We need the lid that closes the top and upper front of a benchtop laser instrument, 600 a year. Datum: centre line, level with the side walls' top edges; x forward, z up.

- Side walls: outer faces at y = ±181.5, from x = -201 to 202, upper front corners R35. The shut lid lies on them.
- Front panel: outer face at x = 202.
- Hinge axis: x = -210, z = -12. Two ABS hinge pads with ribs lie flat under the lid at y = ±117, up to 40 wide, from x = -200 to 100. They add 0.2 N m about the axis.
- Interlock magnet, 12 x 4: inside the front at y = -4.5, z = -42, its free face at x = 203.

The hinges resist with 3 N m in total. The lid must stay at any angle and lift with 15 N at its front edge. It is wiped with ethanol.

Weight decides the material. A 4 mm ABS sheet, about 463 x 375 mm when flat, weighs 0.73 kg and pulls 1.7 N m about the hinge. With the pads that is 1.9, so the 3 N m hinges hold it level, and lifting takes 4.9 / 0.42 = 11.7 N. ABS also lets the ABS pads be cemented on, so no screw shows on top.

The blank is laser-cut flat and bent hot over a form, once, so it keeps one thickness and needs no mould. The bend's inside radius of 36 clears the walls' R35 corners. The front's inner face is at x = 207, which leaves exactly the magnet's 4 mm. The front reaches 60 below the wall tops, 12 past the magnet's lower edge.

At 375 wide the lid laps each side wall by 6 mm. The lowest 9 mm of the front is cut back to the walls' width. Exposed corners are rounded 2 mm. Paint keeps ethanol off the outside; the cemented places are masked.

The model, in OpenSCAD:

```openscad
// Lid.

$fn = 192;

SIDE = 181.5;
TOP = 275;
LID_T = 4;
LID_W = 375;
LID_R = 36;
LID_REAR = -208;
LID_FRONT = 211;
LID_HEM = 215;
LID_NOTCH = 9;
EDGE_R = 2;
eps = 0.01;

// Area under the bend, with the bend's radius r; e extends the open ends.
module under_bend(r, e = 0) {
    cx = LID_FRONT - LID_T - LID_R;
    cz = -LID_R;
    steps = $fn / 4;
    polygon(concat(
        [[LID_REAR - e, LID_HEM - TOP - e], [cx + r, LID_HEM - TOP - e]],
        [for (i = [0 : steps]) [cx + r * cos(90 * i / steps), cz + r * sin(90 * i / steps)]],
        [[LID_REAR - e, cz + r]]
    ));
}

// Sheet bent along a line in x and z, and so long in y.
module folded(length) {
    rotate([90, 0, 0])
        linear_extrude(length, center = true)
            difference() {
                under_bend(LID_R + LID_T);
                under_bend(LID_R, eps);
            }
}

// Front view of the lid, with rounded notches beside the hem.
module front_outline() {
    notch_top = LID_HEM + LID_NOTCH - TOP;
    height = LID_T + 2 * EDGE_R;
    offset(r = EDGE_R) offset(delta = -EDGE_R)
        offset(r = -EDGE_R) offset(delta = EDGE_R)
            union() {
                translate([-LID_W / 2, notch_top])
                    square([LID_W, height - notch_top]);
                // the hem is as wide as the shell
                translate([-SIDE, LID_HEM - TOP])
                    square([2 * SIDE, height - (LID_HEM - TOP)]);
            }
}

// Waste outside the rounded rear corner on the +y side.
module rear_corner() {
    translate([LID_REAR, LID_W / 2, -eps])
        linear_extrude(LID_T + 2 * eps)
            difference() {
                translate([-1, -EDGE_R])
                    square([EDGE_R + 1, EDGE_R + 1]);
                translate([EDGE_R, -EDGE_R])
                    circle(EDGE_R);
            }
}

difference() {
    intersection() {
        folded(LID_W + 2);
        rotate([90, 0, 90])
            linear_extrude(2 * (LID_FRONT + 1), center = true)
                front_outline();
    }
    for (s = [0, 1])
        mirror([0, s, 0])
            rear_corner();
}
```
